Housing of a compressed air filter regulator. Air goes down to a filter, up through a valve and out; a diaphragm above senses the outlet. Heights in mm from the port axis.

- Side faces 55 apart: port 17, sealing land 33, two M5 level at 43.
- Front and rear faces 55 apart: G1/4 ports reading outlet pressure. The rear plug's seal is 20.57 across.
- Above: bonnet M50 x 1.5, shoulder at +28; diaphragm 48 across, clamped at +16 outside 43. Its plate stops at +11.
- Below: guard M50 x 1.5, shoulder at -28; bowl seal in a 46.2 bore, -17.5 to -11.5; filter holder M24 x 1, clamping a 29 ring up against -17; valve seat in a 19 bore, shoulder at -9.
- Guide the 4 mm valve pin on the axis.
- Large flow should lower the sensed pressure by about 0.25 bar.
- 16 bar; 2,680 N on the guard's thread.
- 60,000 a year; cost before mass.

Two crossing air paths, thin walls and a sensing tube call for a casting. Zinc fills fine detail and is easy on its dies, which matters more here than its weight. It is hot-chamber die cast with four slides, one for each face.

Inlet air enters a ring-shaped room, 45 mm outside, that opens downward to the filter. The outlet duct crosses this room and narrows from 17 to 11.6 mm above the valve. There a cast tube, 5.2 mm outside with a 3 mm bore, leads up to the diaphragm. Its mouth is bevelled at 60° so that the flow draws on it.

The pin runs in a 4.2 mm hole, 7 mm long, through the deck and a boss under it. Pockets in the side faces save metal. They leave 2.4 mm beside the bowl's seal bore: 1.6 × 23.1/2.4 = 15 MPa.

Threads and seal bores are cut, with 0.3 mm of stock on the side faces and in the bores. A 21.1 mm spot face centres the rear plug's seal.

CAD program (CadQuery, mm):

```python
"""Body."""

from math import cos, radians, sin, tan
import cadquery as cq

GAUGE_D = 13.157
GAUGE_DRILL = 11.8
BONNET_D, GUARD_THREAD_D, FINE = 50, 50, 1.5
HOLDER_D = 24
EXTRA_FINE = 1
M5 = 5
M5_DRILL = 4.2
BODY_W, BODY_END, CORNER_D, PAD_H, EDGE_R = 55, 28, 64, 31, 0.8
PORT_D, LAND_D, PAD_WALL, POCKET_FLOOR_D, POCKET_DEPTH = 17, 33, 2.25, 51, 16
PLATE_SCREWS, BOSS_D, PLATE_THREAD, PLATE_HOLE = 43, 9, 10, 12.5  # face for a connecting plate, two M5
GAUGE_THREAD, GAUGE_HOLE, GAUGE_BLEED_D = 13.2, 15.3, 4
SPOT_D = 21.1
SPOT_DEPTH = 0.5
DIAPHRAGM_Z, DECK_TOP, DECK_UNDER, GUIDE_Z = 16, 11, 8.5, 4
SEAL_Z, SEAT_Z, RIM_Z, SPIGOT_Z = -11.5, -9, -17.5, -17
CHAMBER_D, RING_ROOM_D, SEAL_BORE_D, SPIGOT_D, GUIDE_D = 43, 45, 46.2, 29, 4.2
SEAT_D, SEAT_BORE = 19, 5
ASPIRATOR_D, ASPIRATOR_BEVEL, SENSE_D, SENSE_R, SENSE_Z = 5.2, 60, 3, 8.3, 4
SEAL_LEAD, SEAT_LEAD, LEAD_ANGLE = 1.5, 1, 25  # lead-ins, wider at the mouth than their O-rings
STOCK = 0.3
RUN_OUT = 1.5


def section(*corners):
    """A closed outline from corners (radius, height); a third number rounds that corner."""
    outline = cq.Sketch().polygon([corner[:2] for corner in (*corners, corners[0])])
    for x, y, radius in (corner for corner in corners if len(corner) == 3):
        outline = outline.vertices(cq.selectors.NearestToPointSelector((x, y, 0))).fillet(radius).reset()
    return cq.Workplane("XZ").placeSketch(outline)


def lean(length, degrees=0.6):
    """How far a drafted wall moves over its length."""
    return length * tan(radians(degrees))


def drafted(plane, outline, depth, taper=1.5):
    """Cores with the outlines of a sketch, from a plane down, narrowing with the draft."""
    cores = []
    for face in outline:
        mouth = face.outerWire()
        floor = mouth.offset2D(-lean(depth, taper), "intersection")[0].moved(cq.Location((0, 0, -depth)))
        cores.append(cq.Solid.makeLoft([mouth, floor]).moved(cq.Location(plane)))
    return cq.Workplane(obj=cq.Compound.makeCompound(cores))


def tapped_hole(d, drill, thread, depth, point=140):
    """A blind tapped hole from z = 0 down, with its countersink and the drill's point."""
    return section((0, 0), (d / 2 + 0.2, 0), (d / 2, -0.2), (d / 2, -thread), (drill / 2, -thread), (drill / 2, -depth),
                   (0, -depth - lean(drill / 2, 90 - point / 2))).revolve()


SIDE_FACES = [cq.Plane((way * BODY_W / 2, 0, 0), (0, 1, 0), (way, 0, 0)) for way in (-1, 1)]  # inlet, outlet
GAUGE_FACES = [cq.Plane((0, way * BODY_W / 2, 0), (1, 0, 0), (0, way, 0)) for way in (-1, 1)]  # front, rear
SPOT_DEPTHS = (0, SPOT_DEPTH)
SCREW_POINTS = [(-PLATE_SCREWS / 2, 0), (PLATE_SCREWS / 2, 0)]


def aspirator(d):
    """The sensing tube in the outlet's throat, or its bore. Its mouth is bevelled downstream, so that the flow draws air from under the diaphragm."""
    deck = cq.Plane((SENSE_R, 0, DECK_TOP), (1, 0, 0), (0, 0, 1))
    bevel = cq.Plane((SENSE_R, 0, SENSE_Z), (0, 1, 0), (-lean(1, ASPIRATOR_BEVEL), 0, 1))
    tube = drafted(deck, cq.Sketch().circle(d / 2), DECK_TOP - SENSE_Z + lean(SENSE_D / 2, ASPIRATOR_BEVEL))
    return tube.intersect(cq.Workplane(bevel).rect(40, 40).extrude(20))


def bowl_side_core():
    """The rooms that open toward the bowl: the inlet's ring room, and the outlet chamber over the valve."""
    guard, holder, seat, seal = (d / 2 - STOCK for d in (GUARD_THREAD_D - FINE, HOLDER_D - EXTRA_FINE, SEAT_D, SEAL_BORE_D))
    ring, spigot = RING_ROOM_D / 2, SPIGOT_D / 2
    core = section((guard, -BODY_END), (guard - 0.3, RIM_Z - STOCK), (seal, RIM_Z - STOCK), (ring, SEAL_Z),
                   (ring - 0.4, DECK_UNDER, 1), (spigot + 0.6, DECK_UNDER, 1), (spigot, SPIGOT_Z - STOCK), (spigot, -BODY_END)).revolve()
    # the outlet and both gauge ports cross the ring room
    for face, r in ((SIDE_FACES[1], PORT_D / 2 + 2.5), *((face, GAUGE_D / 2 + 2.2) for face in GAUGE_FACES)):
        x, y = r * cos(radians(2)), -r * sin(radians(2))
        duct = (
            cq.Workplane(cq.Plane(face.origin, cq.Vector(0, 0, 1).cross(face.zDir), face.zDir))
            .moveTo(-x, y)
            .threePointArc((0, -r), (x, y))
            .lineTo(r + lean(DECK_TOP, 2), DECK_TOP)
            .lineTo(-r - lean(DECK_TOP, 2), DECK_TOP)
            .close()
            .extrude(-BODY_W / 2)
        )
        core = core.cut(duct)
    chamber = section((0, -BODY_END), (spigot, -BODY_END), (spigot, SPIGOT_Z - STOCK), (holder, SPIGOT_Z - STOCK), (holder - 0.3, SEAT_Z - STOCK),
                      (seat, SEAT_Z - STOCK), (seat - 0.6, DECK_UNDER, 0.5), (GUIDE_D, DECK_UNDER), (GUIDE_D - 0.3, GUIDE_Z, 0.5), (0, GUIDE_Z)).revolve()
    return core.union(chamber).cut(aspirator(ASPIRATOR_D))


def side_core(face):
    """The port and the four pockets of one side face."""
    blank = cq.Workplane(face).workplane(offset=STOCK)
    boss_sides = cq.selectors.BoxSelector((-BODY_W, -BOSS_D / 4, -1), (BODY_W, BOSS_D / 4, 1))
    pockets = (
        cq.Sketch()
        .rect(BODY_W - 2 * PAD_WALL, PAD_H - 2 * PAD_WALL)
        .circle(LAND_D / 2, mode="s")
        .rect(PLATE_SCREWS, BOSS_D / 3, mode="s")
        .push(SCREW_POINTS)
        .circle(BOSS_D / 2, mode="s")
        .reset()
        .vertices(-boss_sides)
        .fillet(0.8)
        .reset()
    )
    core = drafted(blank.plane, pockets, POCKET_DEPTH).cut(cq.Workplane().cylinder(PAD_H, POCKET_FLOOR_D / 2))
    for x, y in SCREW_POINTS:  # cored leads for the screws
        core = core.union(drafted(blank.center(x, y).plane, cq.Sketch().circle(M5_DRILL / 2 - 0.2), PLATE_HOLE))
    core = core.union(drafted(blank.plane, cq.Sketch().circle(PORT_D / 2), 8))
    if face.zDir.x > 0:  # the outlet narrows and rises over the valve seat
        throat = (
            blank.workplane(offset=-8)
            .circle(PORT_D / 2 - lean(8, 1.5))
            .workplane(offset=-15 - STOCK)
            .center(0, 2.2)
            .circle(5.8)
            .loft()
        )
        core = core.union(throat).cut(aspirator(ASPIRATOR_D))
    return core


def gauge_core(face):
    """The cored lead of a gauge port."""
    return drafted(face, cq.Sketch().circle(GAUGE_DRILL / 2 - 0.1), GAUGE_HOLE - STOCK)


def body_casting():
    """The body as it leaves the die, with stock on the side faces and in the bores."""
    bore, chamber = (BONNET_D - FINE) / 2 - STOCK, CHAMBER_D / 2
    corner = CORNER_D / 2 + lean(PAD_H / 2, 1)
    corner_end = corner - lean(BODY_END, 1)
    casting = (
        section((0, -BODY_END), (corner_end, -BODY_END), (corner, 0), (corner_end, BODY_END), (0, BODY_END))
        .revolve()
        .intersect(cq.Workplane().box(BODY_W + 2 * STOCK, BODY_W, 2 * BODY_END))
        .union(cq.Workplane().box(BODY_W + 2 * STOCK, BODY_W, PAD_H))
        .edges("|Z or <Z or >Z")
        .fillet(EDGE_R)
    )
    casting = casting.cut(
        section((0, BODY_END), (bore, BODY_END), (bore - 0.3, DIAPHRAGM_Z + STOCK), (chamber, DIAPHRAGM_Z + STOCK),
                (chamber - 0.3, DECK_TOP, 1.5), (0, DECK_TOP)).revolve())  # diaphragm chamber
    # hollows over the gauge ducts
    hollows = cq.Sketch().push([(0, -16), (0, 16)]).rect(13, 8).reset().vertices().fillet(1.5).reset()
    hollow_top = cq.Plane((0, 0, DECK_TOP + 2), (1, 0, 0), (0, 0, 1))
    casting = casting.cut(drafted(hollow_top, hollows, 4.2, 5).edges("<Z").fillet(0.8))
    for core in (bowl_side_core(), *map(side_core, SIDE_FACES), *map(gauge_core, GAUGE_FACES), aspirator(SENSE_D)):
        casting = casting.cut(core)
    return casting


def threaded_bore(d, pitch, mouth, floor):
    """Corners of a bore that is threaded from its mouth to a run-out before its floor."""
    way = 1 if floor > mouth else -1
    end = floor - way * RUN_OUT * pitch
    return [(d / 2 + 0.2, mouth), (d / 2, mouth + way * 0.2), (d / 2, end), ((d - pitch) / 2, end), ((d - pitch) / 2, floor)]


def seal_bore(d, lead, mouth, floor):
    """Corners of a smooth bore that an O-ring enters from below."""
    return [(d / 2 + lean(lead, LEAD_ANGLE), mouth), (d / 2, mouth + lead), (d / 2, floor)]


step = SEAL_BORE_D / 2 - 2
body = body_casting().intersect(cq.Workplane().box(BODY_W, CORNER_D, CORNER_D))

# Turned seats for bonnet, guard, bowl seal, holder and valve seat
body = body.cut(section((0, BODY_END), *threaded_bore(BONNET_D, FINE, BODY_END, DIAPHRAGM_Z), (0, DIAPHRAGM_Z)).revolve())
body = body.cut(
    section((0, -BODY_END), *threaded_bore(GUARD_THREAD_D, FINE, -BODY_END, RIM_Z), *seal_bore(SEAL_BORE_D, SEAL_LEAD, RIM_Z, SEAL_Z),
            (step, SEAL_Z), (step, SPIGOT_Z), *threaded_bore(HOLDER_D, EXTRA_FINE, SPIGOT_Z, SEAT_Z),
            *seal_bore(SEAT_D, SEAT_LEAD, SEAT_Z, SEAT_Z + SEAT_BORE), (0, SEAT_Z + SEAT_BORE)).revolve())
body = body.cut(cq.Workplane().cylinder(2 * BODY_END, GUIDE_D / 2))

plate_hole = tapped_hole(M5, M5_DRILL, PLATE_THREAD, PLATE_HOLE).val()
for face in SIDE_FACES:
    for x, y in SCREW_POINTS:
        body = body.cut(cq.Workplane(obj=plate_hole.moved(cq.Location(face) * cq.Location((x, y, 0)))))

body = body.cut(cq.Workplane(GAUGE_FACES[1]).circle(SPOT_D / 2).extrude(-SPOT_DEPTH))
for face, spot in zip(GAUGE_FACES, SPOT_DEPTHS):
    seat = cq.Workplane(face).workplane(offset=-spot)
    gauge_hole = tapped_hole(GAUGE_D, GAUGE_DRILL, GAUGE_THREAD - spot, GAUGE_HOLE - spot, 180).val()
    body = body.cut(cq.Workplane(obj=gauge_hole.moved(cq.Location(seat.plane))))
    body = body.cut(seat.circle(GAUGE_BLEED_D / 2).extrude(spot - BODY_W / 2))

result = body
```
